- Large gear of the middle stage in a rover's gearbox. Datum: the shoulder on its own shaft; the gear sits on the negative side.
- Shaft seat: ground to 10.02 mm, from -7 to 0.
- Driving pinion: 14 teeth, module 0.8, 20°, profile shift +0.35, from -7 to +1; centre distance 34 mm, ratio about 5.07.
- Other gears overlap it in side view: one ends at -7, another begins at +1.
- A 19 mm hub turns 39.5 mm from its axis.
- The case bore around it is 60.2 mm.
- Torque 4.3 N m at peak, speed 930 rpm, in grease.
- 400 needed each year.

With 71 teeth and a shift of -0.35, the gear balances the pinion's shift and the centre distance stays at 34 mm. It measures 57.8 mm over the tips, 1.1 mm clear of the neighbouring hub.

The overlapping gears leave 8 mm. A width of 6 mm against the shoulder keeps 1 mm free on each side. The tooth load is 4.3 N m/28.4 mm = 150 N, which suits hobbed and case-hardened 16MnCr5.

The 10 mm bore is pressed on with 0.02 mm of interference. At roughly 160 MPa of pressure and a friction of 0.12 the joint holds about 16 N m, so it needs no key. Six 11 mm holes on a 32 mm circle save weight. They leave 5.5 mm of metal around the bore and 5.6 mm under the teeth.

The part in CadQuery (millimetres):

```python
"""Second gear. It is drawn from z = 0 up; the face at z = 6 lies against the shaft's shoulder, the brief's datum."""

import math
import cadquery as cq

STAGES = [(0.5, 17, 102, 0), (0.8, 14, 71, 0.35), (1, 13, 66, 0.4)]  # module, pinion, wheel, and the shift that the pinion gains and the wheel loses
GEARS = [(m, b, -x) for m, a, b, x in STAGES]
BACKLASH = 0.16  # of the module
S_SECOND_WHEEL = 40.5
S_THIRD_PINION = 46.5
SECOND_WHEEL = (*GEARS[1], 10, S_THIRD_PINION - S_SECOND_WHEEL, (6, 11, 32))


def polar(r, degrees):
    return r * math.cos(math.radians(degrees)), r * math.sin(math.radians(degrees))


def gear_outline(module, teeth, shift):
    """Involute teeth of 20 degrees, one of them on +x."""
    pitch = module * teeth / 2
    base, tip, root = pitch * math.cos(math.radians(20)), pitch + (1 + shift) * module, pitch - (1.25 - shift) * module

    def half(r):
        involute = lambda a: math.tan(a) - a
        return math.degrees((math.pi + 4 * shift * math.tan(math.radians(20)) - BACKLASH) / (2 * teeth) + involute(math.radians(20)) - involute(math.acos(base / r)))

    middle = (root + tip) / 2
    outline = cq.Workplane("XY").moveTo(*polar(root, -half(root)))
    for k in range(teeth):
        a = 360 / teeth * k
        outline = (
            outline
            .threePointArc(polar(middle, a - half(middle)), polar(tip, a - half(tip)))
            .threePointArc(polar(tip, a), polar(tip, a + half(tip)))
            .threePointArc(polar(middle, a + half(middle)), polar(root, a + half(root)))
            .threePointArc(polar(root, a + 180 / teeth), polar(root, a + 360 / teeth - half(root)))
        )
    return outline.close()


def gear_wheel(module, teeth, shift, bore, width, holes):
    count, diameter, circle = holes
    return (
        gear_outline(module, teeth, shift)
        .extrude(width)
        .faces(">Z").workplane(origin=(0, 0, 0))
        .hole(bore)
        .faces("|Z").edges(cq.selectors.BoxSelector((-bore, -bore, -1), (bore, bore, width + 1), boundingbox=True))
        .chamfer(0.3)
        .faces(">Z").workplane(origin=(0, 0, 0))
        .polarArray(circle / 2, 30, 360, count)
        .hole(diameter)
    )


result = gear_wheel(*SECOND_WHEEL)
```
